A shuttle grips a hanging shelf from above by a plate on the shelf's top. With the plate's centre as datum, the shelf hangs from it on four 22 mm pillars at ±134 mm along one axis and ±105 mm along the other. The gripper is a flat head, 220 x 140 mm, that comes down with its long side on the first axis, up to 3 mm off, turns 90° and rises. Two tapered pins on it, 20 mm thick at the root, then stand 93 mm out on the second axis and must carry the turning torque. Rubber pads press down from above at ±138 and ±78 mm. Weight and clamping make 4.2 kN, a stalled lift 9 kN. An arriving head passes 11 mm above. Yearly need: 100.

The stalled lift sizes this plate. The turned head bears under the two strips beside the slot, while pads and pillars hold the strips' ends down. Each end takes 2.25 kN, 68 mm outside the head's edge, or 153 N m.

The weakest section is at a pin hole. The strip is 45 mm wide, of which the 20.4 mm hole leaves 24.6. At 12 mm thick that gives 153,000 / (24.6 x 12²/6) = about 260 MPa. S235 would yield; S355 doesn't.

The slot is 230 x 150 mm, the head plus 5 mm all round. The plate is 310 x 240 mm, enough to carry the pillars' screws at its corners. These are countersunk M10, so nothing stands up in the way of an arriving head. The holes fit the pins' roots with 0.4 mm of play, which centres the shelf.

Laser cutting gives outline and slot; the countersinks are made in a jig.

CAD program (CadQuery, mm):

```python
"""Shelf plate."""

import cadquery as cq

CLEAR = {3: 3.4, 4: 4.5, 5: 5.5, 6: 6.6, 8: 9, 10: 11}
TEE_L = 220
TEE_W = 140
TEE_PLAY = 5
TAPER_PIN_Y = 93
TAPER_PIN_HEAD = 20
SHELF_PLATE = (310, 240, 12)
PILLAR_X = 134
PILLAR_Y = 105


length, width, t = SHELF_PLATE

# the T-head's slot
slot = (
    cq.Workplane("XY")
    .box(TEE_L + 2 * TEE_PLAY, TEE_W + 2 * TEE_PLAY, t, centered=(True, True, False))
    .edges("|Z")
    .fillet(15)
)

plate = (
    cq.Workplane("XY")
    .box(length, width, t, centered=(True, True, False))
    .edges("|Z")
    .fillet(12)
    .cut(slot)
    .faces(">Z")
    .workplane(origin=(0, 0, t))
    .pushPoints([(0, -TAPER_PIN_Y), (0, TAPER_PIN_Y)])
    .hole(TAPER_PIN_HEAD + 0.4)
    .faces(">Z")
    .workplane(origin=(0, 0, t))
    .rarray(2 * PILLAR_X, 2 * PILLAR_Y, 2, 2)
    .cskHole(CLEAR[10], 2 * 11.2, 90)
)

result = plate
```
